We need the face half of a toy dinosaur that rides up and down in an egg; it meets the back half on the plane y = 0. From the middle of its foot, a neck 5 mm wide (x) and 10 mm deep (y) comes up through the floor and carries a 10 x 10 mm head whose underside is 3.2 mm up; two 2.2 x 9.5 mm screws arrive from the back at heights 10.5 and 32, their heads 2 mm behind the seam, and the upper one also clamps the cap's post, which is 1.7 mm thick there and 13 mm wide between the middles of its edge flanges. The post thickens upward: where it enters the crown, at about 53 mm, it is 2.15 mm thick, and its flanges are 1.5 mm thick and reach 8 mm each side of the seam. The egg's opening reaches 31 mm forward, the post may be pulled with 90 N, the cap's ring (21 mm bore, its seat hollowed to a 21.3 mm radius about the middle of the seam at height 32) may press on the crown with 100 N, no paint is allowed, and 200,000 are needed a year.

The figure is the link between the pressed cap and the drive, and it should be light because it rides high. Hence a hollow ABS moulding with 1.5 mm walls, coloured in the resin.

- The floor is 3 mm thick. It closes under the neck's head with 0.2 mm to spare and takes the 90 N pull.
- The lower screw boss starts at the seam. The upper one stops 0.85 mm short of it, so that it clamps the post. A web ties that boss to the crown.
- Two 1.8 mm pegs, 2 mm long, at x = ±15 and height 35, line up the halves.
- The snout reaches 27.1 mm forward, inside the opening.
- Eyes and pupils stand 0.4 and 0.8 mm proud, and mouth and nostrils are sunk 0.5 mm, so the face reads without paint.
- The round forms are centred 0.4 mm past the seam, which gives their rims draft.

The part in CadQuery (millimetres):

```python
"""Dinosaur front. Origin: the middle of the figure's foot."""

from math import radians, tan
import cadquery as cq

WALL = 1.5
RIB = 1.1
DRAFT = 0.6
SLOPE = tan(radians(DRAFT))
PLAY = 0.2  # of the neck in its slot, over the whole width and depth
PILOT_D = 1.8
BOSS_D = 4.6
PEG_D, PEG_LENGTH = 1.8, 2
LEAD_IN = 0.3
PEG_DRAFT = 3
PLINTH = 10
NECK = 5
HEAD_R, HEAD_HEIGHT = 21.3, 32
SNOUT, SNOUT_HEIGHT, SNOUT_FULLNESS = (18, 27.5, 11), 21.5, 0.7  # half width, length and half height
FACE_BLEND = 3
FOOT = 3  # the floor under the neck's head, which takes a pull on the cap
NAPE = 13
TRUNK = (17, 16.5, 19)
OVERSHOOT = 0.4  # each half's round forms are centred past the seam, which drafts its rim
EYE, EYE_X, EYE_HEIGHT, EYE_PROUD = (4.2, 5.8), 11, 34.3, 0.4
PUPIL, PUPIL_X = (2.3, 3.4), 10.2
NOSTRIL_D, NOSTRIL_X, NOSTRIL_HEIGHT = 2, 4, 26.5
MOUTH_HALF, MOUTH_HEIGHT, MOUTH_SAG, MOUTH_WIDTH, CARVE_DEPTH = 13, 21.5, 3.5, 1.2, 0.5
ARM, ARM_X, ARM_HEIGHT, ARM_Y, ARM_TILT = (4.5, 8, 2.1), 8, 5.5, -9.5, 25
FIGURE_SCREWS, FIGURE_PILOTS = [10.5, HEAD_HEIGHT], [11.5, 18.8]  # heights, and depths from the seam
FIGURE_PEG_X = 15
FIGURE_PEG_HEIGHT = 35
TONGUE_WIDTH = 13
TONGUE_THICKNESS = 1.7
TONGUE_SLOT, CHEEK_SLOT = 2.4, (1.8, 8.6)  # in the crown
BOSS_STARTS = (0, TONGUE_THICKNESS / 2)  # the upper boss and the back half's clamp the post between them


def figure_plane(side):
    """The seam's plane, its Z pointing into that half; local x is across and local y is up for the front, down for the back."""
    return cq.Plane(origin=(0, 0, 0), xDir=(1, 0, 0), normal=(0, side, 0))


def pin(x, height, diameter, start, end, draft=DRAFT):
    """A round boss or core pin square to the front's seam. It has the diameter at start and narrows toward end; a negative draft widens it."""
    length = abs(end - start)
    cone = cq.Solid.makeCone(
        diameter / 2,
        diameter / 2 - length * tan(radians(draft)),
        length,
        cq.Vector(0, 0, start),
        cq.Vector(0, 0, 1 if end > start else -1),
    )
    return cq.Workplane(figure_plane(-1)).pushPoints([(x, height)]).eachpoint(lambda loc: cone.moved(loc), True)


def pilot(height, start, end):
    """The cored hole in which a tapping screw cuts its thread."""
    lead_in = pin(0, height, PILOT_D + 2 * LEAD_IN, start, start + LEAD_IN + 0.05, 45)
    return pin(0, height, PILOT_D, start, end).union(lead_in)


def lobe(sizes, side, fullness=0.55):
    """Half an ellipsoid that points along Y to that side; a greater fullness makes it blunter. sizes: half width, length, half height."""
    form = (
        cq.Workplane("ZY")
        .moveTo(-1, 0)
        .bezier([(-1, side * fullness), (-fullness, side), (0, side)], includeCurrent=True)
        .lineTo(0, 0)
        .close()
        .revolve(360, (0, 0, 0), (0, 1, 0))
    )
    width, length, height = sizes
    stretch = cq.Matrix([[width, 0, 0, 0], [0, length, 0, 0], [0, 0, height, 0]])
    return cq.Workplane(obj=form.val().transformGeometry(stretch))


def figure_form(side, inset=0):
    """Half the figure as one solid, inset from the outside: trunk, head, and snout (side -1, the front) or nape (side 1)."""
    cheeks = (SNOUT[0], SNOUT[1] if side < 0 else NAPE, SNOUT[2])
    y = -side * OVERSHOOT
    head_plane = cq.Plane(origin=(0, y, HEAD_HEIGHT), xDir=(0, 0, 1), normal=(0, -1, 0))
    floor = FOOT * inset / WALL
    reach = 3 * HEAD_R
    room = (
        cq.Workplane("YZ")
        .workplane(offset=-reach)
        .polyline([(0, floor), (side * reach, floor + SLOPE * reach), (side * reach, reach), (0, reach)])
        .close()
        .extrude(2 * reach)
    )
    form = (
        lobe(tuple(s - inset for s in TRUNK), side)
        .translate((0, y, 0))
        .union(lobe(tuple(s - inset for s in cheeks), side, SNOUT_FULLNESS).translate((0, y, SNOUT_HEIGHT)))
        .union(cq.Workplane(head_plane).sphere(HEAD_R - inset))
        .intersect(room)
    )
    if not inset:
        flat = form.faces("%PLANE").edges().vals()
        creases = form.edges().filter(
            lambda e: e.BoundingBox().xlen > 1 and not any(e.isSame(f) for f in flat)
        )
        form = creases.fillet(FACE_BLEND)
    return form


def figure_slots(side):
    """The ways in for the neck and the cap's post."""
    crown = HEAD_HEIGHT + HEAD_R
    cheeks = (
        cq.Workplane(figure_plane(side))
        .pushPoints([(s * TONGUE_WIDTH / 2, -side * crown) for s in (-1, 1)])
        .rect(CHEEK_SLOT[0], 8 * WALL)
        .extrude(CHEEK_SLOT[1], taper=DRAFT)
    )
    return (
        cq.Workplane("XY")
        .box(NECK + PLAY, PLINTH + PLAY, 3 * FOOT)
        .union(cq.Workplane("XY", origin=(0, 0, crown)).box(TONGUE_WIDTH, TONGUE_SLOT, 8 * WALL))
        .union(cheeks)
    )


def figure_half(side):
    return figure_form(side).cut(figure_form(side, WALL)).cut(figure_slots(side))


def crown_rib(side):
    """The web that ties the head screw's boss to the crown, so that a pull on the cap doesn't bend the boss"""
    return (
        cq.Workplane(figure_plane(side))
        .workplane(offset=TONGUE_THICKNESS)
        .center(0, -side * (HEAD_HEIGHT + HEAD_R / 2))
        .rect(RIB - 0.1, HEAD_R)
        .extrude(HEAD_R, taper=-DRAFT)
    )


fittings = crown_rib(-1)
for height, start in zip(FIGURE_SCREWS, BOSS_STARTS):
    fittings = fittings.union(pin(0, height, BOSS_D, start, SNOUT[1], draft=-DRAFT))
for x in (-FIGURE_PEG_X, FIGURE_PEG_X):
    fittings = fittings.union(pin(x, FIGURE_PEG_HEIGHT, PEG_D + 1, 0, HEAD_R, draft=-DRAFT))
fittings = fittings.intersect(figure_form(-1, WALL / 2))

eyes = []
for size, x, proud in ((EYE, EYE_X, EYE_PROUD), (PUPIL, PUPIL_X, 2 * EYE_PROUD)):
    head = cq.Workplane("XY", origin=(0, OVERSHOOT, HEAD_HEIGHT))
    pads = (
        cq.Workplane(figure_plane(-1))
        .pushPoints([(-x, EYE_HEIGHT), (x, EYE_HEIGHT)])
        .ellipse(*size)
        .extrude(2 * HEAD_R)
        .intersect(head.sphere(HEAD_R + proud))
        .cut(head.sphere(HEAD_R - WALL / 2))
    )
    eyes.append(pads)

# mouth and nostrils
mouth_r = (MOUTH_HALF**2 + MOUTH_SAG**2) / (2 * MOUTH_SAG)
lip_x = MOUTH_WIDTH / 2 * MOUTH_HALF / mouth_r
lip_y = MOUTH_WIDTH / 2 * (mouth_r - MOUTH_SAG) / mouth_r
mouth_bottom = MOUTH_HEIGHT - MOUTH_SAG
carving_plane = cq.Workplane(figure_plane(-1)).workplane(offset=TRUNK[1])
mouth = (
    carving_plane.moveTo(-MOUTH_HALF - lip_x, MOUTH_HEIGHT - lip_y)
    .threePointArc((0, mouth_bottom - MOUTH_WIDTH / 2), (MOUTH_HALF + lip_x, MOUTH_HEIGHT - lip_y))
    .tangentArcPoint((MOUTH_HALF - lip_x, MOUTH_HEIGHT + lip_y), relative=False)
    .threePointArc((0, mouth_bottom + MOUTH_WIDTH / 2), (-MOUTH_HALF + lip_x, MOUTH_HEIGHT + lip_y))
    .tangentArcPoint((-MOUTH_HALF - lip_x, MOUTH_HEIGHT - lip_y), relative=False)
    .close()
    .extrude(SNOUT[1])
)
nostrils = (
    carving_plane.pushPoints([(-NOSTRIL_X, NOSTRIL_HEIGHT), (NOSTRIL_X, NOSTRIL_HEIGHT)])
    .circle(NOSTRIL_D / 2)
    .extrude(SNOUT[1])
)
carving = mouth.union(nostrils).cut(
    lobe(SNOUT, -1, SNOUT_FULLNESS).translate((0, OVERSHOOT + CARVE_DEPTH, SNOUT_HEIGHT))
)

left_arm, right_arm = [
    lobe(ARM, -1).rotate((0, 0, 0), (0, 1, 0), -side * ARM_TILT).translate((side * ARM_X, ARM_Y, ARM_HEIGHT))
    for side in (-1, 1)
]
arms = left_arm.union(right_arm).cut(figure_form(-1, WALL / 2))

front = figure_half(-1)
for feature in (*eyes, arms, fittings):
    front = front.union(feature)
front = front.cut(carving)
for height, start, end in zip(FIGURE_SCREWS, BOSS_STARTS, FIGURE_PILOTS):
    front = front.cut(pilot(height, start, end))
for x in (-FIGURE_PEG_X, FIGURE_PEG_X):
    front = front.union(pin(x, FIGURE_PEG_HEIGHT, PEG_D, 0, -PEG_LENGTH, draft=PEG_DRAFT))

result = front
```
